Water jets and knocks reach the back of a rented servo motor, where a wiring room 92 mm across has to be closed and opened again for repairs. The housing's flat rear face, z = 0, is 113 mm across flats with a square notch in each corner whose walls lie 38.3 mm from the axis and whose root is R8; it holds a 2 mm O-ring in a groove from 95 to 100.3 mm in diameter and 1.5 deep, and M4 threads at (20, 50.5) and its quarter turns. The closure must press the ring down all round and be earthed through its joint, and 800 are wanted each year.

Nothing here needs depth, so the cover is a flat plate, laser-cut from 5052-H32 sheet with no tool to pay for. It is painted outside and bare inside, which keeps a metal joint to the housing for the earth.

The O-ring pushes back all round, while the screws stand 77 mm apart. A 3 mm sheet (3.04 with its paint) is chosen to stay stiff between them. The sealing face is the plain sheet, as the groove is in the housing.

The outline follows the housing, notches included, and stands 0.2 mm beyond it. Four 4.5 mm holes clear the M4 screws. They lie outside the O-ring, so water that creeps along a screw stays out of the wiring room.

The part in OpenSCAD (millimetres):

```openscad
// Rear cover.

$fn = 96;
eps = 0.01;

BODY_FLATS = 113;
FLUTE = 38.3;  // the flute's walls from the axis
FLUTE_ROOT = 8;  // its root radius
DIE_RADIUS = 0.4;
CLEARANCE_M4 = 4.5;
COVER_T = 3.04;
COVER_LIP = 0.2;
COVER_SCREW_AT = [20, 50.5];

module pinwheel() {
    for (k = [0:3])
        rotate(90 * k)
            children();
}

// The fluted section; lip makes it larger all round.
module body_section(lip = 0, corner = DIE_RADIUS) {
    flats = BODY_FLATS + 2 * lip;
    flute = 2 * (FLUTE + lip);
    root = FLUTE_ROOT - lip;

    offset(r = corner) offset(delta = -corner)
        offset(r = -root) offset(delta = root)
            union() {
                square([flats, flute], center = true);
                square([flute, flats], center = true);
            }
}

module cover() {
    difference() {
        linear_extrude(COVER_T)
            body_section(COVER_LIP);
        pinwheel()
            translate([COVER_SCREW_AT[0], COVER_SCREW_AT[1], -eps])
                cylinder(d = CLEARANCE_M4, h = COVER_T + 2 * eps);
    }
}

cover();
```
